Axle pin wanted for a roller that bears on a rail's fin, 80 a year, outdoors. The roller turns on two 6202 bearings (15 mm bore, 11 mm wide), whose centres lie 8.5 mm either side of its middle. They must slide on and off by hand.

Take the outer face of the supporting shelf as zero. The shelf is 10 mm thick, with a 15 mm bore and a recess 23 mm across and 3 mm deep in that outer face. The pin must stay fixed in it. The roller and its shims fill the 30.3 mm beyond. Then comes a bridge, 10 mm thick, bored 15.02 mm, which the pin enters blind when the shelf is fitted.

In the worst case the roller is pushed sideways with 6.1 kN.

Each bearing passes on half of 6.1 kN, 11.65 mm from the middle of the bridge. That is 36 N m, or about 108 MPa in a 15 mm pin. Tempered 420 stainless carries this with a wide margin and resists the weather.

The pin is 50.3 long, from the shelf's outer face to the far side of the bridge. A head of 22 × 3 fills the recess and stops it from passing through. Next to it a seat of 15.04 is pressed into the shelf's 15 mm bore. It ends 0.5 mm below the shelf's inner face, so it never reaches a bearing. From there on the pin is 14.98, which lets bearings and bridge slide. A 1 mm chamfer helps the tip find the bridge.

It is turned in one chucking, then seat and journal are ground.

CAD program (CadQuery, mm):

```python
"""Roller pin."""

import cadquery as cq

LEAD_IN = 0.5
GUIDE_BEARING = (15, 35, 11, 21.4)  # ISO 15, 6202
SLIDE_PLAY = 0.02
WHEEL_PIN_D = GUIDE_BEARING[0] - SLIDE_PLAY
GUIDE_W = 28
SHIM_T = 1
SHELF_T = 10
ROLLER_GAP = GUIDE_W + 2 * SHIM_T + 0.3
PIN_HEAD_D, PIN_HEAD_T = 22, 3
PIN_SEAT_D = GUIDE_BEARING[0] + 0.04
PIN_L, PIN_LEAD = 2 * SHELF_T + ROLLER_GAP, 1


# Pressed into the shelf from below
pin = (
    cq.Workplane("XY")
    .circle(PIN_HEAD_D / 2)
    .extrude(PIN_HEAD_T)
    .faces(">Z")
    .workplane()
    .circle(PIN_SEAT_D / 2)
    .extrude(SHELF_T - LEAD_IN - PIN_HEAD_T)
    .faces(">Z")
    .workplane()
    .circle(WHEEL_PIN_D / 2)
    .extrude(PIN_L - (SHELF_T - LEAD_IN))
    .edges("<Z")
    .chamfer(LEAD_IN)
    .edges(">Z")
    .chamfer(PIN_LEAD)
)

result = pin
```
